Design the pinion that lifts a loaded ram by its rack.

- The rack is module 4, 20°, with hardened teeth. Measured from the reducer's shaft shoulder, it lies from 36.5 to 65.5 mm; the ram's wall follows at 65.5 mm.
- The shaft is 40 mm, 62 mm long, with a 12 mm key whose top is 23 mm from the axis. It has no end thread.
- The reducer gives 516 N m continuously at up to 60 rpm, and 650 N m at peak.
- The ram needs 11 kN continuously and 280 mm/s.
- The pinion enters through a 106 mm hole. Its distance from the rack can be set.
- Our shop cannot grind teeth.
- 40 a year.

Speed and thrust leave one tooth number. 280 mm/s at 60 rpm needs a pitch radius of at least 44.6 mm; 11 kN from 516 N m allows at most 46.9 mm. At module 4 that is 23 teeth and 46 mm, for 11.2 kN. The tip diameter of 100 mm passes the hole.

The teeth are 32 mm wide and end 1.5 mm short of the ram, so 27.5 mm mesh with the rack. Root stress is 11,220 / (27.5 x 4 x 0.333) = 306 MPa before load factors, which calls for case-hardened 16MnCr5. The teeth stay as hobbed and hardened, thinned by 0.06 mm for backlash; only the bore is ground.

A 64 mm hub, 32 mm long, bridges the space to the shoulder. An M8 set screw in it presses on the key and keeps the pinion from sliding off.

The model, in build123d:

```python
"""Z pinion. Its toothed end, next to the ram, is z = 0; the hub's end at z = 64 sits on the shaft's shoulder."""

from functools import cache
from math import acos, cos, pi, radians, sin, tan
from build123d import *

PITCH = {5: 0.8, 6: 1, 8: 1.25, 10: 1.5, 12: 1.75, 14: 2, 16: 2, 20: 2.5}
TAP_DRILL = {5: 4.2, 6: 5, 8: 6.8, 10: 8.5, 12: 10.2, 14: 12, 16: 14, 20: 17.5}
UP = (0, 0, 1)
RIGHT = (1, 0, 0)
STANDING = (Align.CENTER, Align.CENTER, Align.MIN)
HANGING = (Align.CENTER, Align.CENTER, Align.MAX)


def row(count, pitch, middle=0):
    return [middle + (k - (count - 1) / 2) * pitch for k in range(count)]


PRESSURE_ANGLE, BACKLASH = 20, 0.06  # pinion flanks hobbed and hardened instead of ground
Z_RACK = dict(module=4, high=39, hole=12, lengths=1, teeth=188, screws=19)
Z_TEETH = 23
FACE_W = 32
HUB_L = 32
LEAD_IN = 1
PINION_L, HUB_HOLE_Z = FACE_W + HUB_L, FACE_W + HUB_L / 2
Z_MODULE = Z_RACK["module"]
Z_HUB_D = 64
Z_BORE, Z_KEY_W, Z_KEY_TOP = 40, 12, 23  # DIN 6885 key 12 x 8
KEY_ROOM = 0.3
SHAFT_PIN = 10


def frame(origin, z=UP, x=None):
    return Plane(origin, x_dir=x, z_dir=z).location


def spots(points, facing=UP):
    return Locations(*[frame(p, facing) for p in points])


def drilled(points, d, depth, facing=UP):
    with spots(points, facing):
        Cylinder(d / 2, depth, align=HANGING, mode=Mode.SUBTRACT)


def tapped(points, size, depth, facing=UP, blind=False):
    drilled(points, size, depth, facing)
    if blind:
        drilled(points, TAP_DRILL[size], depth + 3 * PITCH[size], facing)


def gear_section(module, teeth):
    """Involute teeth with rounded roots; the first tooth lies on +x."""
    pitch_r, alpha = module * teeth / 2, radians(PRESSURE_ANGLE)
    base_r, tip_r, root_r = pitch_r * cos(alpha), pitch_r + module, pitch_r - 1.25 * module

    def half_angle(r):
        a = acos(min(base_r / r, 1))
        return (pi * module / 2 - BACKLASH) / (2 * pitch_r) + tan(alpha) - alpha - tan(a) + a

    def point(r, angle):
        return r * cos(angle), r * sin(angle)

    knee_r = root_r + 0.4 * module
    flank = [(r, half_angle(r)) for r in row(6, (tip_r - knee_r) / 5, (tip_r + knee_r) / 2)]
    toe = flank[0][1] + 0.3 * module / root_r
    with BuildSketch() as section:
        with BuildLine():
            for k in range(teeth):
                a = 2 * pi * k / teeth
                for side in (-1, 1):
                    Spline(*[point(r, a + side * h) for r, h in flank])
                    RadiusArc(point(root_r, a + side * toe), point(knee_r, a + side * flank[0][1]), -side * 0.45 * module)
                ThreePointArc(point(tip_r, a - flank[-1][1]), point(tip_r, a), point(tip_r, a + flank[-1][1]))
                ThreePointArc(point(root_r, a + toe), point(root_r, a + pi / teeth), point(root_r, a + 2 * pi / teeth - toe))
        make_face()
    return section.sketch


def pinion(module, teeth, hub_d, bore, key=None, set_screw=False):
    with BuildPart() as gear:
        extrude(gear_section(module, teeth), amount=FACE_W)
        Cylinder(hub_d / 2, PINION_L, align=STANDING)
        chamfer(gear.edges().group_by(Axis.Z)[-1], LEAD_IN)
        Cylinder(bore / 2, PINION_L, align=STANDING, mode=Mode.SUBTRACT)
        chamfer([e for e in gear.edges().filter_by(GeomType.CIRCLE) if abs(e.radius - bore / 2) < 0.01], LEAD_IN)
        if key:
            Box(key[1] + KEY_ROOM, key[0], PINION_L, align=(Align.MIN, Align.CENTER, Align.MIN), mode=Mode.SUBTRACT)
        else:
            drilled([(hub_d / 2, 0, HUB_HOLE_Z)], SHAFT_PIN, hub_d, RIGHT)
        if set_screw:
            tapped([(hub_d / 2, 0, HUB_HOLE_Z)], 8, hub_d / 2, RIGHT)
    return gear.part


@cache
def make_z_pinion():
    return pinion(Z_MODULE, Z_TEETH, Z_HUB_D, Z_BORE, (Z_KEY_W, Z_KEY_TOP), set_screw=True)


result = make_z_pinion()
```
